- Pitch link of a three-axis camera gimbal: it swings between two side pivots and carries the yaw motor below the camera.
- Datum: where the pitch axis (x) meets the yaw axis (z, up); y rearward.
- At x = +19.2, outer face: the pitch motor's drive key, 6 mm round with one flat 2.3 mm above centre, enters 1.5 mm.
- At x = -19.2: a hollow axle, 5 mm across, enters 1.6 mm. A nylon sleeve, 2.35 mm outside, lines it and runs on to x = -15.7; a 1.2 mm cable comes through it and must reach the yaw motor's spout.
- Yaw motor: 11 mm across, 6.9 long, back at z = -18.6, with a cap 13.6 across and 1 thick below that; cable spout 4.6 wide, pointing rearward.
- The yaw motor turns a disc, 14.6 mm across, from z = -11.3 up.
- Motor torque up to 6 mN m; about 20 g carried, 12 g landings.
- It must be light and must not tremble. 60,000 a year.

Any flex here shows in the picture, so I choose aluminium over plastic. At 60,000 a year it is die cast in A380, and only the seats that need it are machined.

Two discs, 14.4 mm across, take the pivots. Arms 6.6 mm wide run down and inward from them to a hub under the camera. Each arm is a channel open below, with a web of about 1.25 mm and flanges of 1.3 to 1.7 mm: against bending up and down, two to three times as stiff as a flat bar of the same width and weight, though less stiff in twist. The cable comes through a 2.4 mm hole in the disc on the axle's side and runs down behind that arm. A ring pocket in each disc's outer face takes out more metal round the pivot.

The hub is 13.6 mm outside. It is cast 0.2 mm small with draft and then reamed to 11 mm, since the motor must stand true; 1.3 mm of wall is left. A notch at the rear takes the spout and keys the motor. The key's flat carries the pitch torque, but its 0.03 mm of clearance would let the yoke rock by about 0.9° each way. So the key is glued in, as are the axle and the yaw motor, and no screw is needed there. Paint finishes it.

The model, in CadQuery:

```python
"""Yoke. The pitch link, in the frame of the yaw axis: two pivot discs, two arms and the hub of the yaw motor."""

import math
import cadquery as cq

PIVOT_D, PIVOT_X, PIVOT_KEY = 14.4, (16.3, 19.2), (6, 2.3, 1.6)  # the key's diameter and flat, and the depth of its pocket
YOKE = [(16.4, -3), (16.4, -4.8, 2), (10.7, -12.05, 2), (4.5, -12.05), (4.5, -16.1), (11.2, -16.1, 3), (19.1, -7.3, 3), (19.1, -3)]
YOKE_CHANNEL, YOKE_CHANNEL_W = [(7.6, -13.3), (11.3, -13.3, 1.5), (17.6, -5.4), (17.6, -20), (7.6, -20)], 4.2  # under each arm
SPOUT = (4.6, 8.8, 1.7)  # width, reach and top of the yaw motor's cable spout, which keys it in the yoke
YOKE_W, YOKE_HUB_D, YOKE_HUB_Z = 6.6, 13.6, (-18.6, -11.7)
YAW_MOTOR = (11, 6.9)
AXLE_D = 5
AXLE_BORE = 2.4


def tan(angle):
    return math.tan(math.radians(angle))


def box(x0, x1, y0, y1, r=0.0):
    """Corners of a rectangle, rounded by r."""
    return [(x0, y0, r), (x1, y0, r), (x1, y1, r), (x0, y1, r)]


def outline(corners, z=0.0, inset=0.0):
    """A closed wire through corners (x, y, radius), moved inward by inset."""
    spots = [cq.Vector(c[0], c[1], z) for c in corners]
    turn = math.copysign(1, sum(a.cross(b).z for a, b in zip(spots, spots[1:] + spots[:1])))
    runs = []
    for k, (spot, corner) in enumerate(zip(spots, corners)):
        come, go = (spot - spots[k - 1]).normalized(), (spots[(k + 1) % len(spots)] - spot).normalized()
        left = cq.Vector(0, 0, turn).cross(come + go) * (1 / (1 + come.dot(go)))
        spot, bend = spot + left * inset, math.copysign(1, come.cross(go).z * turn)
        radius = max(corner[2] - bend * inset, 0.1) if len(corner) > 2 and corner[2] else 0
        reach = radius * math.sqrt(max(left.Length**2 - 1, 0))
        runs.append((spot - come * reach, spot + left.normalized() * (bend * radius * (left.Length - 1)), spot + go * reach))
    edges = []
    for (a, m, b), (c, _, _) in zip(runs, runs[1:] + runs[:1]):
        edges += [cq.Edge.makeThreePointArc(a, m, b)] if (b - a).Length > 1e-6 else []
        edges += [cq.Edge.makeLine(b, c)] if (c - b).Length > 1e-6 else []
    return cq.Wire.assembleEdges(edges)


def stepped(corners, levels, at="XY"):
    """A solid through one outline at levels (z, inset)."""
    loft = cq.Solid.makeLoft([outline(corners, z, inset) for z, inset in levels], True)
    return cq.Workplane(obj=loft.moved(cq.Plane.named(at).location))


def prism(corners, z0, z1, draft, at="XY"):
    """An outline drawn from z0 to z1; it narrows on the way by the draft angle."""
    return stepped(corners, [(z0, 0), (z1, abs(z1 - z0) * tan(draft))], at)


def turned(profile, arc=360):
    """A profile of corners (x, r, radius) revolved about the pitch axis."""
    return cq.Workplane("XY").add(outline(profile)).toPending().revolve(arc, (0, 0, 0), (1, 0, 0))


def both(shape):
    """A feature of the side x > 0, with its mirror image."""
    return shape.union(shape.mirror("YZ"), clean=False)


def yoke_channels():
    low = YOKE_CHANNEL[-1][1]
    channel = (
        cq.Workplane("XZ", origin=(0, 3, 0))
        .polyline([corner[:2] for corner in YOKE_CHANNEL])
        .close()
        .extrude(6)
        .edges(cq.selectors.NearestToPointSelector((YOKE_CHANNEL[1][0], 0, YOKE_CHANNEL[1][1])))
        .fillet(YOKE_CHANNEL[1][2])
    )
    sides = box(YOKE_CHANNEL[0][0], YOKE_CHANNEL[2][0] + 0.3, -YOKE_CHANNEL_W / 2, YOKE_CHANNEL_W / 2, 0.8)
    return both(channel.intersect(prism(sides, low, -4, 2)))


def pivot_pockets():
    """They core the yoke's discs from the outside, round the key."""
    x1 = PIVOT_X[1]
    pocket = turned([(x1 + 0.1, 4), (x1 - 1.8, 4.15, 0.5), (x1 - 1.8, 6, 0.5), (x1 + 0.1, 6.15)], arc=280)
    return both(pocket.rotate((0, 0, 0), (1, 0, 0), -50))


machined = True

(x0, x1), (z0, z1), r, hub = PIVOT_X, YOKE_HUB_Z, PIVOT_D / 2, YOKE_HUB_D / 2

arms = both(stepped(YOKE, [(-YOKE_W / 2, 0.5), (0.5 - YOKE_W / 2, 0.12), (0, 0), (YOKE_W / 2 - 0.5, 0.12), (YOKE_W / 2, 0.5)], "XZ"))
discs = both(turned([(x0 - 0.6, 0), (x0 - 0.5, 3), (x0, r, 0.5), (x1, r, 0.3), (x1, 0)]))
motor_hub = (
    cq.Workplane("XZ")
    .polyline([(0, z0), (hub, z0), (hub, z1 - 0.2), (0, z1 + 0.2)])
    .close()
    .revolve(360, (0, 0, 0), (0, 1, 0))
)
yoke = arms.union(discs, clean=False).union(motor_hub, clean=False)

key = (
    cq.Workplane("YZ", origin=(x1 - PIVOT_KEY[2], 0, 0))
    .circle((PIVOT_KEY[0] + 0.05) / 2)
    .extrude(PIVOT_KEY[2] + 1)
    .intersect(cq.Workplane("XY").box(15, 10, 5 + PIVOT_KEY[1] + 0.03, centered=(False, True, False)).translate((10, 0, -5)))
)
axle = cq.Workplane("YZ", origin=(-x1 - 1, 0, 0)).circle((AXLE_D + 0.05) / 2).extrude(PIVOT_KEY[2] + 1)
motor = (
    cq.Workplane("XY", origin=(0, 0, z0 - 1))
    .circle((YAW_MOTOR[0] if machined else YAW_MOTOR[0] - 0.2) / 2)
    .extrude(z1 - z0 + 2, taper=0 if machined else 1)
)
yoke = yoke.cut(key, clean=False).cut(axle, clean=False).cut(motor, clean=False)

# the cable's way through the disc on the axle's side
if machined:
    yoke = yoke.cut(cq.Workplane("YZ", origin=(-x1 - 1, 0, 0)).circle(AXLE_BORE / 2).extrude(x1 + 1 - 12), clean=False)

spout = prism(box(-SPOUT[0] / 2 - 0.05, SPOUT[0] / 2 + 0.05, z0 - 1, z0 + SPOUT[2] + 0.1), -3, -hub - 1, -1, "XZ")
yoke = yoke.cut(spout, clean=False).cut(yoke_channels(), clean=False).cut(pivot_pockets(), clean=False)

result = yoke
```
